- Sixty a year, for a camera robot's wrist.
- Job: swings ±130° about the bend axis and carries the flange drive.
- Datum: wrist centre; x to the flange, y along the bend axis.
- Wrist barrel: radius 56, from y = −50 to 52. It goes in from +y.
- Bearing 40 × 52 × 7 on the bend axis, y = −58 to −65.
- Cross shaft at x = 85, along y: bearings 12 × 24 × 6 at y = −39 and −56, seal 24 across between them, 32 mm bevel gears at the inner end.
- Flange reducer: seat x = 128, body 66, 18 deep, eight M4 on 76.
- Separate drive plate: face y = 66, spigot 38 at x = 85, M6 at (85, ±29) and (99, ±23).
- Belt cover and idler on the −y side: M4 at (−18, ±45), (56, ±38), (42.5, 15.3).
- End stops: with the head straight, buffers on the wrist's neck lie at x = −82, their tops at z = ±40. The bridge meets them just beyond ±130°.
- Zeroing gauge: pin holes 6 across and 6 deep in the +z side, at x = 0, y = −61 and at x = 118, y = 0.
- 137 N m peak; grease inside, IP65.

One piece should hold the cross shaft, the flange reducer and one bend bearing, because the bevel gears between them need true positions. I cast it in A356, light at the arm's end, in sand for 60 a year, mill it from three sides, and drill its ports and gauge holes from above and below.

A 15 mm cheek lies at y = −53 to −68, 3 mm from the barrel. It is round, radius 57, about the bend axis and narrows toward the flange. A bridge joins it to the drive plate's face at y = 66. Its inner side is rounded and passes the barrel 4.5 mm away. The +y side stays open, so the head slides over the barrel before the plate closes it.

The 88 mm nose leaves 11 mm round the reducer's body, with M4 threads 12 deep, three diameters in aluminium. A 38 bore from the plate's side and a 36 bore from the nose meet at the gears. Two M10 ports let grease in and out. The joints with the plate and the reducer have no O-ring; flange sealant closes both.

The part in FreeCAD (millimetres):

```python
"""Swing head."""

import math
import FreeCAD as App
import Part
from FreeCAD import Vector


def polar(radius, angle):
    return radius * math.cos(math.radians(angle)), radius * math.sin(math.radians(angle))


def circle_of(diameter, count, start=0):
    return [polar(diameter / 2, start + 360 * k / count) for k in range(count)]


def plane(origin, x_dir, z_dir):
    return App.Placement(Vector(*origin), App.Rotation(x_dir, z_dir.cross(x_dir), z_dir, "ZXY"))


X, Y, Z = Vector(1, 0, 0), Vector(0, 1, 0), Vector(0, 0, 1)
XZ, YZ = plane((0, 0, 0), X, Y * -1), plane((0, 0, 0), Y, X)
CENTRE = [(0, 0)]
PITCH = {3: 0.5, 4: 0.7, 5: 0.8, 6: 1, 8: 1.25, 10: 1.5, 12: 1.75, 16: 2, 20: 2.5, 24: 3}
TAP_DRILL = {3: 2.5, 4: 3.3, 5: 4.2, 6: 5, 8: 6.8, 10: 8.5, 12: 10.2, 16: 14, 20: 17.5, 24: 21}
BEARING = {"6808": (40, 52, 7), "6901": (12, 24, 6)}
BORE_CLIP = {"groove": 25.2, "slot": 1.3}  # the groove's diameter and width
PORT = {"d": 10, "pitch": 1, "tap": 12}
ZERO_HOLE = 6  # across and deep
LEAD_IN = 0.5
STOCK = 3  # on cast faces that are machined
FLANGE_REDUCER = {"circle": 76, "count": 8, "screw": 4, "body": 66, "pilot": 18}
IDLER_AT = (42.5, 15.3)
CROSS_BEARINGS = (39, 56)
CROSS_CLIP, CROSS_SHOULDER, CROSS_BORE_DEPTH = CROSS_BEARINGS[1] + BEARING["6901"][2], 21, 36
CHEEK_R, CHEEK_END, CHEEK_END_R, CHEEK_END_Z = 57, 110, 30, 13
BELT_CHEEK = (-53, -68)
DRIVE_CHEEK = (66, 80)
BELT_FACE, CHEEK_SEAT = plane((0, BELT_CHEEK[1], 0), X, Y * -1), plane((0, DRIVE_CHEEK[0], 0), X, Y)
A6_APEX, HEAD_GEAR_ROOM, HEAD_GEAR_DEPTH = 85, 38, 100
BRIDGE = [(53, 0, 24), (87, -40, 10), (110, -39, 16), (112, 0), (110, 39, 16), (87, 40, 10)]
NOSE_D = 88
A6_SEAT = plane((128, 0, 0), Y, X)
HEAD_PORTS = [plane((92, 30, up * 39.5), X, Z * up) for up in (1, -1)]
HEAD_ZEROS = [plane((0, -61, CHEEK_R), X, Z), plane((118, 0, NOSE_D / 2), X, Z)]
CHEEK_SCREWS = [(x, side * z) for x, z in ((85, 29), (99, 23)) for side in (1, -1)]
COVER_SCREWS = [(-18, 45), (-18, -45), (56, 38), (56, -38)]


def outline(points):
    """A polygon; a third number rounds that corner."""
    spots = []
    for k, (x, y, *radius) in enumerate(points):
        corner = Vector(x, y, 0)
        if radius:
            r = radius[0]
            back = (Vector(*points[k - 1][:2]) - corner).normalize()
            onward = (Vector(*points[(k + 1) % len(points)][:2]) - corner).normalize()
            half = back.getAngle(onward) / 2
            reach = r / math.tan(half)
            middle = corner + (back + onward).normalize() * (r / math.sin(half) - r)
            spots.append((corner + back * reach, middle, corner + onward * reach))
        else:
            spots.append((corner, None, corner))
    edges = []
    for (start, middle, end), following in zip(spots, spots[1:] + spots[:1]):
        if middle is not None:
            edges.append(Part.Arc(start, middle, end).toShape())
        edges.append(Part.LineSegment(end, following[0]).toShape())
    return Part.Face(Part.Wire(edges))


def prism(face, z0, z1, place):
    return face.translated(Vector(0, 0, z0)).extrude(Vector(0, 0, z1 - z0)).transformed(place.toMatrix())


def turned(points, place):
    """The outline (radius, z) revolved about the plane's normal."""
    half = outline(points).rotated(Vector(0, 0, 0), X, 90)
    return half.revolve(Vector(0, 0, 0), Z, 360).transformed(place.toMatrix())


def rounds(d, z0, z1, spots, place):
    return [Part.makeCylinder(d / 2, z1 - z0, Vector(x, y, z0)).transformed(place.toMatrix()) for x, y in spots]


def holes(place, spots, d, depth):
    return rounds(d, -depth, 0, spots, place)


def drilled(place, d, depth, above=0):
    """A hole that ends in the drill's point."""
    return [turned([(0, above), (d / 2, above), (d / 2, -depth), (0, -depth - 0.3 * d)], place)]


def tapped(place, spots, size, depth):
    return holes(place, spots, size, depth) + holes(place, spots, TAP_DRILL[size], depth + 2 * PITCH[size])


def seat(place, d, depth, at=(0, 0)):
    """A fitting bore with a lead-in."""
    points = [(0, 0), (d / 2 + LEAD_IN, 0), (d / 2, -LEAD_IN), (d / 2, -depth), (0, -depth)]
    return [turned(points, place * App.Placement(Vector(*at), App.Rotation()))]


def grease_port(place, depth):
    return rounds(PORT["d"], -PORT["tap"], STOCK, CENTRE, place) + drilled(place, PORT["d"] - PORT["pitch"], depth)


def cross_seat(place, reach, at=(0, 0)):
    """The bore for a cross shaft's bearings, with its shoulder and its circlip's groove; reach: from the gears' apex to the plane."""
    return [
        *seat(place, BEARING["6901"][1], reach - CROSS_BEARINGS[0], at),
        *holes(place, [at], CROSS_SHOULDER, CROSS_BORE_DEPTH),
        *rounds(BORE_CLIP["groove"], CROSS_CLIP - reach, CROSS_CLIP + BORE_CLIP["slot"] - reach, [at], place),
    ]


def case_screws(reducer):
    return circle_of(reducer["circle"], reducer["count"], 180 / reducer["count"])


def case_tap(reducer):
    """How deep its screws' threads are cut: three diameters, on aluminium."""
    return reducer["screw"] * 3


def reducer_seat(place, reducer):
    return seat(place, reducer["body"], reducer["pilot"] + 1) + tapped(place, case_screws(reducer), reducer["screw"], case_tap(reducer))


HEAD_PORT_DEPTH = 26


def cheek_points():
    """The side view of a cheek of the swing head: round about the bend axis, narrowing toward the flange."""
    x = CHEEK_END - CHEEK_END_R
    return [(0, 0, CHEEK_R), (x, -CHEEK_END_Z, CHEEK_END_R), (x + 2, 0, CHEEK_END_R), (x, CHEEK_END_Z, CHEEK_END_R)]


def band_outline(discs):
    """The outline that a band takes round discs (x, y, radius), listed counter-clockwise."""
    lines = []
    for (x0, y0, r0), (x1, y1, r1) in zip(discs, discs[1:] + discs[:1]):
        angle = math.degrees(math.atan2(y1 - y0, x1 - x0) - math.acos((r0 - r1) / math.hypot(x1 - x0, y1 - y0)))
        lines.append((angle, Vector(x0, y0) + Vector(*polar(r0, angle)), Vector(x1, y1) + Vector(*polar(r1, angle))))
    edges = []
    for (x, y, r), (a0, _, start), (a1, end, onward) in zip(discs, lines[-1:] + lines, lines):
        wrap = (a1 - a0) % 360
        edges.append(Part.Arc(start, Vector(x, y) + Vector(*polar(r, a0 + wrap / 2)), end).toShape())
        edges.append(Part.LineSegment(end, onward).toShape())
    return Part.Face(Part.Wire(edges))


def head_body():
    inner, outer = BELT_CHEEK
    cheek = prism(band_outline(cheek_points()), -inner, -outer + 2, XZ)
    section = outline([(inner, 0), (inner - 2, 70), (outer, 70), (outer, -70), (inner - 2, -70)])
    cheek = cheek.common(prism(section, -70, 130, YZ))
    bridge = prism(outline(BRIDGE), -DRIVE_CHEEK[0], -inner + 8, XZ)
    nose = turned([(0, -32), (NOSE_D / 2 - 1, -32), (NOSE_D / 2 + 1, -18, 30), (NOSE_D / 2 + 0.25, 0), (0, 0)], A6_SEAT)
    return cheek.fuse(bridge).removeSplitter().fuse(nose).removeSplitter()


apex = (A6_APEX, 0)
cuts = [
    *seat(BELT_FACE, BEARING["6808"][1], 20),
    *cross_seat(BELT_FACE, -BELT_CHEEK[1], apex),
    *tapped(BELT_FACE, [*COVER_SCREWS, IDLER_AT], 4, 8),
    *seat(CHEEK_SEAT, HEAD_GEAR_ROOM, HEAD_GEAR_DEPTH, apex),
    *tapped(CHEEK_SEAT, CHEEK_SCREWS, 6, 15),
    *reducer_seat(A6_SEAT, FLANGE_REDUCER),
    *holes(A6_SEAT, CENTRE, HEAD_GEAR_ROOM - 2, A6_SEAT.Base.x - A6_APEX),
]
for port in HEAD_PORTS:
    cuts += grease_port(port, HEAD_PORT_DEPTH)
for zero in HEAD_ZEROS:
    cuts += drilled(zero, ZERO_HOLE, ZERO_HOLE, STOCK)

head = head_body()
for tool in cuts:
    head = head.cut(tool)

result = head.removeSplitter()
Part.show(result)
```
